The end of a spraying drone's boom needs a fairing over the tube's end and the clamp under its last motor. Take the datum where the tube's axis (x, outward) meets the motor's axis (z, up): the 30 mm tube comes in from -x and ends with its plug at x 24; the clamp is 28 x 58 mm, reaches down to z -18.5, and has M3 threads at (9, 23.5) and (-9, -23.5) in ears whose undersides lie at z -9; and the motor's round cup, 69 mm across, starts at z 16. A nozzle clamp on the tube begins at x -39. The fairing goes on from below after the motor and its clamp, carries no load but wind and rotor wash, and lives in sun, rain and crop chemicals; 200 a year, with little money for tooling.

I mould it in ASA, which keeps its strength in sunlight. The shape is an open boat with 2 mm walls: a 38 mm radius round the motor's axis, drawn out to x 48 to cover the tube's end. It clears the cup by over 2 mm and just misses the nozzle clamp.

Everything draws along z, so the mould needs no slides. The sides have 1° of draft and the bottom edge a 10 mm radius. The tube enters through a notch open at the top, 0.5 mm clear all round. Its flanks lean 4°, so the mould halves close on a slope there and don't scrape.

Two tapered bosses rise to the clamp's ears. Each is hollow from below and leaves a 2.5 mm seat, so ordinary M3 x 10 screws reach their threads. A 3 mm hole in the floor drains it. A boom's fairing carries no lamp, so the floor has no 5.2 mm lamp hole at x 30, and the mould no pin for one.

CAD program (OpenSCAD, mm):

```openscad
// Boom pod.

$fn = 180;

CLEAR = 3.4;                      // M3 clearance holes
BOOM_D = 30;
SPLIT = 1;
EAR_T = 8;
SMALL_SCREWS = [[9, 23.5], [-9, -23.5]];  // the M3 threads in the clamp's ears
POD_R = 38;
POD_Z = [-30, 24];
POD_WALL = 2;
POD_ROUND = 10;
POD_DRAFT = 1;
DRAIN_X = -22;
POD_FALL = [[-20, POD_Z[1]], [-100, 2]];  // the rim falls from the first station to the second
POD_OVER = 40;
POD_PLAY = 0.5;                   // the tube's notch, on whose flanks the mould shuts
POD_LEAN = 4;
BOOM_POD = [[0, POD_R], [18, 30]];        // (x, radius)

POD_EAR = -SPLIT - EAR_T;
POD_SEAT = POD_EAR - 2.5;

eps = 0.01;
ROUND_STEPS = 32;

// A round feature from z0 to z1.
module rod(d, z0, z1, at = [0, 0]) {
    translate([at[0], at[1], z0])
        cylinder(d = d, h = z1 - z0);
}

// Half section of a drafted tub with a rounded bilge; r is its radius at the floor, before rounding.
module pod_section(r, z0, round_r) {
    h = POD_Z[1] - POD_Z[0];
    cx = r + round_r * tan(POD_DRAFT) - round_r / cos(POD_DRAFT);
    polygon(concat(
        [[0, z0]],
        [for (i = [0 : ROUND_STEPS])
            let (a = -90 + i * (90 - POD_DRAFT) / ROUND_STEPS)
            [cx + round_r * cos(a), z0 + round_r + round_r * sin(a)]],
        [[r + h * tan(POD_DRAFT), z0 + h], [0, z0 + h]]
    ));
}

// A boat round a row of circles (x, radius), with a rounded bilge.
module pod_body(circles, inset) {
    hull()
        for (c = circles)
            translate([c[0], 0, 0])
                rotate_extrude()
                    pod_section(c[1] - inset, POD_Z[0] + inset, POD_ROUND - inset);
}

// What is open above the pod's edge: the rim falls toward the root,
// and a notch with leaning flanks lets the tube in.
module pod_opening(d) {
    r = d / 2 + POD_PLAY;
    flank = [for (y = [0, POD_OVER])
        [r * cos(POD_LEAN) + y * sin(POD_LEAN), -r * sin(POD_LEAN) + y * cos(POD_LEAN)]];

    rotate([90, 0, 0])
        linear_extrude(height = 4 * POD_R, center = true)
            polygon([POD_FALL[0], [0, POD_OVER], [POD_FALL[1][0], POD_OVER], POD_FALL[1]]);

    translate([POD_FALL[1][0], 0, 0])
        rotate([90, 0, 90])
            linear_extrude(height = -POD_FALL[1][0]) {
                circle(r);
                polygon([
                    flank[0], flank[1],
                    [-flank[1][0], flank[1][1]], [-flank[0][0], flank[0][1]]
                ]);
            }
}

module screw_boss() {
    translate([0, 0, POD_Z[0] + 1])
        cylinder(r1 = 5, r2 = 4.6, h = POD_EAR - POD_Z[0] - 1);
}

// The screw's clearance hole and the drafted well for its head.
module screw_hole() {
    rod(CLEAR, POD_Z[0] - eps, POD_EAR + eps);
    rotate_extrude()
        polygon([
            [0, POD_Z[0] - eps], [3.4, POD_Z[0] - eps], [3.4, POD_Z[0]],
            [3.1, POD_SEAT], [0, POD_SEAT]
        ]);
}

difference() {
    union() {
        difference() {
            pod_body(BOOM_POD, 0);
            pod_body(BOOM_POD, POD_WALL);
        }
        for (at = SMALL_SCREWS)
            translate(at) screw_boss();
    }
    for (at = SMALL_SCREWS)
        translate(at) screw_hole();
    pod_opening(BOOM_D);
    rod(3, POD_Z[0] - eps, POD_Z[0] + POD_WALL + 1, [DRAIN_X, 0]);  // drain
}
```
